Design the deck for experiments in a 400 mm square satellite frame. Datum: middle of its top, x right, y rear. It slides down between four flush corner angles (legs 30 x 5 mm) onto set screws under its corners; an M4x12 through each leg enters 20 mm from the corner. 3 mm panels take M4x12 on every face at 0, ±65, ±130. A 4 mm plate lies flush in the right face from y −155 to −13, with M4x12 at −100 and −28. Side screws lie 7.5 mm down.

M4 from above, x/y in 46 mm steps: 0/0 −1/1 −2/0 −1/−1 ±1/−4 ±1/−2 0/2 2/2 −3/2 −1/2 3/0 4/−1 2/−2 2/1 −1/4 0/4 2/4 2/0 2/−1; from below: 0/3 1/3 2/3. Cables pass a 42 mm square window at 161/115. A box starts 20 mm below. Launch presses 850 N down; keep the left rear corner heavy.

The deck is one piece, milled from 7075-T6 plate, so that every unit finds its thread in solid metal. A blind M4 thread takes a 12 mm hole. A thickness of 15 mm leaves 3 mm under it, and 5 mm of air to the box below.

Pockets 42 mm square, cut from underneath, leave a 3 mm skin and 4 mm ribs on the 46 mm grid. Their 10 mm corner radius keeps 5 mm of metal between the pockets and each thread at a crossing. At 0/4 the rear face's middle hole, 12.5 mm deep, ends 1.5 mm from the thread, and a drill's point takes 1 mm of that, so it must go no deeper. Five cells at the left rear stay unpocketed for weight.

If the ribs carried the 850 N one way only, each would bear 850 × 46 / 8 = 4.9 N m, or 21 MPa in its 232 mm³ section.

The corner rebates are 5.1 mm deep, so the deck has 0.1 mm of play a side between the angles. A 1 mm chamfer at their lower edges leads it in. The right rim is cut back 4 mm for the plate.

CAD program (CadQuery, mm):

```python
"""Payload tray. The origin is the middle of its underside, 15 mm below the brief's datum."""

import math
import cadquery as cq

PITCH = {2.5: 0.45, 3: 0.5, 4: 0.7, 6: 1, 8: 1}
GRIP = {3: 9, 4: 8.5, 6: 11}  # how far a screw enters a blind thread
FRAME = 400
HALF = FRAME / 2
POST_LEG, POST_WALL = 30, 5
POST_SCREW_U = 180
TRAY_T = 15
RIM_SCREW_U = [-130, -65, 0, 65, 130]
GRID, RIB, POCKET_R, SKIN = 46, 4, 10, 3  # pockets under the decks; equipment bolts to the rib crossings
POCKET = GRID - RIB
CELLS = [(i - 3.5) * GRID for i in range(8)]
BOSS_WALL = 2.5  # a pocket is left out where it would come nearer to a screw hole
TRIM_CELLS = [(x, y) for x in CELLS[:2] for y in CELLS[-2:]] + [(CELLS[2], CELLS[-1])]  # left solid, to keep the left rear corner heavy
REBATE_R, TRAY_CORNER_R = 3.5, 2
DECK_PLAY, DECK_LEAD_IN = 0.1, 1  # the deck slides down between the angles with this play a side, on a chamfer
PANEL_T = 3
TORQUER_PLATE_Y, TORQUER_PLATE_T, TORQUER_PLATE_SCREWS = (-155, -13), 4, [-100, -28]
WHEEL_AT = (-GRID, 0)
MONITOR_AT = (0, -3 * GRID)
MAGNETOMETERS = [(GRID, 2 * GRID), (-2 * GRID, 2 * GRID)]
FLUXGATE_AT = (3.5 * GRID, -GRID / 2)
WINDOW_C = (3.5 * GRID, 2.5 * GRID)
LEADS_C = {"wheel phases": (2, 0, 0), "wheel Hall": (2, -1, 0)}
CLIPS_UNDER_C = [(i, 3, 90) for i in (2, 1, 0)]
CLIPS_C = [(2, -2, 180), (2, 1, 180), (-1, 4, 90), (0, 4, 90), (2, 4, 90)]
QUARTERS = (0, 90, 180, 270)


def square(half):
    return [(x, y) for x in (-half, half) for y in (-half, half)]


def diagonal(half):
    return [(-half, half), (half, -half)]


def about(centre, points):
    return [(centre[0] + x, centre[1] + y) for x, y in points]


def circle_of(radius, count, start=0):
    return [(radius * math.cos(a), radius * math.sin(a)) for a in (math.radians(start + 360 * k / count) for k in range(count))]


def crossings(clips):
    return [(i * GRID, j * GRID) for i, j, _ in clips]


def thread_depths(d, grip=None):
    """Depth of the thread and of the drilled hole under a screw that enters by grip."""
    grip = grip or GRIP[d]
    return grip + 2 * PITCH[d], grip + 5 * PITCH[d]


def tapped_holes(body, plane, points, d, grip=None):
    thread, drilled = thread_depths(d, grip)
    mouths = cq.Workplane(plane)
    body = body.copyWorkplane(mouths).pushPoints(points).hole(d, thread)
    return body.copyWorkplane(mouths).pushPoints(points).hole(d - PITCH[d], drilled)


def rounded_blocks(points, length, width, height, radius):
    return cq.Workplane("XY").pushPoints(points).rect(length, width).extrude(height).edges("|Z").fillet(radius)


def rim_plane(angle, inset=0):
    """Plane at mid-height of a rim, facing outwards, set in from the frame's outside."""
    c, s = math.cos(math.radians(angle)), math.sin(math.radians(angle))
    reach = HALF - inset
    return cq.Plane(origin=(reach * s, -reach * c, TRAY_T / 2), xDir=(c, s, 0), normal=(s, -c, 0))


WHEEL_BOLTS = circle_of(GRID, 4)
LUG_PAIR = [(-GRID, 0), (GRID, 0)]
UNIT_BOLTS = about(MONITOR_AT, square(GRID)) + about(FLUXGATE_AT, diagonal(GRID / 2)) + [p for at in MAGNETOMETERS for p in about(at, LUG_PAIR)]
top = about(WHEEL_AT, WHEEL_BOLTS) + UNIT_BOLTS + crossings([*CLIPS_C, *LEADS_C.values()])
under = crossings(CLIPS_UNDER_C)


def clear(cell):
    straight = POCKET / 2 - POCKET_R
    return all(
        math.hypot(max(abs(x - cell[0]) - straight, 0), max(abs(y - cell[1]) - straight, 0)) - POCKET_R >= 4 / 2 + BOSS_WALL
        for x, y in top + under
    )


pockets = [(x, y) for y in CELLS for x in CELLS if (x, y) not in (WINDOW_C, *TRIM_CELLS) and clear((x, y))]

rebate = POST_WALL + DECK_PLAY
rebate_length = 2 * (POST_LEG + REBATE_R)

# rebates, so that the corner angles lie flush
part = (
    cq.Workplane("XY")
    .rect(FRAME, FRAME)
    .extrude(TRAY_T)
    .cut(rounded_blocks(square(HALF), rebate_length, 2 * rebate, TRAY_T, REBATE_R))
    .cut(rounded_blocks(square(HALF), 2 * rebate, rebate_length, TRAY_T, REBATE_R))
)
part = (
    part.edges("|Z")
    .filter(lambda e: abs(abs(e.Center().x) - abs(e.Center().y)) < 0.01)
    .fillet(TRAY_CORNER_R)
)

# torquer plate rebate and window
plate_length = TORQUER_PLATE_Y[1] - TORQUER_PLATE_Y[0] + 2 * REBATE_R
part = part.cut(
    rounded_blocks([(HALF, sum(TORQUER_PLATE_Y) / 2)], 2 * TORQUER_PLATE_T, plate_length, TRAY_T, REBATE_R)
).cut(rounded_blocks([WINDOW_C], POCKET, POCKET, TRAY_T, POCKET_R))

# lead-in along the foot of the corner rebates
part = (
    part.faces("<Z")
    .edges()
    .filter(lambda e: all(HALF - POST_LEG - REBATE_R - 0.01 < abs(v) < HALF - 0.01 for v in e.Center().toTuple()[:2]))
    .chamfer(DECK_LEAD_IN)
)

part = part.cut(rounded_blocks(pockets, POCKET, POCKET, TRAY_T - SKIN, POCKET_R))

# equipment screws from above, clips from below
part = tapped_holes(part, cq.Plane(origin=(0, 0, TRAY_T), xDir=(1, 0, 0), normal=(0, 0, 1)), top, 4)
underside = cq.Plane(origin=(0, 0, 0), xDir=(1, 0, 0), normal=(0, 0, -1))  # its y runs backwards
part = tapped_holes(part, underside, [(x, -y) for x, y in under], 4)

# the M4 holes in the rims
for angle in QUARTERS:
    plate = angle == 90
    behind = [u for u in RIM_SCREW_U if plate and TORQUER_PLATE_Y[0] < u < TORQUER_PLATE_Y[1]]
    flush = [u for u in RIM_SCREW_U if u not in behind]
    part = tapped_holes(part, rim_plane(angle), [(u, 0) for u in flush], 4, 12 - PANEL_T)
    part = tapped_holes(part, rim_plane(angle, rebate), [(-POST_SCREW_U, 0), (POST_SCREW_U, 0)], 4, 12 - POST_WALL)
    if plate:
        seat = rim_plane(angle, TORQUER_PLATE_T)
        part = tapped_holes(part, seat, [(u, 0) for u in behind], 4, 12 - PANEL_T - TORQUER_PLATE_T)
        part = tapped_holes(part, seat, [(u, 0) for u in TORQUER_PLATE_SCREWS], 4, 12 - TORQUER_PLATE_T)

result = part
```
